Needed: the top end of a robot's mast, 300 a year. The shoulder assembly, with the neck post but not yet the arms, is lowered onto it and screwed down by one person working from above. Both arms are screwed to its ends later.

- Below: a square steel tube, 40 x 40 x 2 mm, ending square against this part and permanently joined to it. The tube must be able to drain and breathe during washing and coating.
- Above: the shoulders' flat steel saddle, 100 x 80 mm and 6.35 mm thick, with 6.6 mm holes at ±38 mm across and ±29 mm fore and aft of the tube's axis.
- Load: 41 N m tipping forward, from a loaded tray held out in front.
- The joint is opened only for repair, but must then go back together without loose hardware dropping into the body.

The fixings can only be worked from above, so the threads belong in this part. I cut it from 9.5 mm mild steel plate, which gives an M6 screw about one and a half diameters of thread and needs no nuts.

The outline copies the saddle, 100 x 80 mm with 8 mm corners, so the two faces bear over their full area. Tipping forward, the joint turns about the front edge, 69 mm from the rear screws: 41,000/69 = 594 N, or 300 N each, light work for M6.

The plate is welded across the tube. I tap the four holes afterwards, so weld heat and spatter can't spoil the threads. A 16 mm hole in the centre vents and drains the tube.

CAD program (build123d, mm):

```python
"""Mast head."""

from build123d import *

CORNERS = ((1, -1), (-1, -1), (1, 1), (-1, 1))
T_PLATE = 9.53
NOTCH_R = 8
SADDLE, SADDLE_HOLES = (100, 80), (76, 58)
VENT = 8  # lets air and wash out of welded tubes


def grid(size):
    return [(size[0] / 2 * i, size[1] / 2 * j) for i, j in CORNERS]


def holes(d, places):
    """Round holes as a sketch of their own, to be taken from the one that is open."""
    with BuildSketch() as pattern:
        with Locations(*places):
            Circle(d / 2)
    return pattern.sketch


size = SADDLE
thickness = T_PLATE
hole = 6
pattern = SADDLE_HOLES

with BuildPart() as plate:
    with BuildSketch():
        RectangleRounded(*size, NOTCH_R)
        Circle(VENT, mode=Mode.SUBTRACT)
        add(holes(hole, grid(pattern)), mode=Mode.SUBTRACT)
    extrude(amount=thickness)

result = plate.part
```
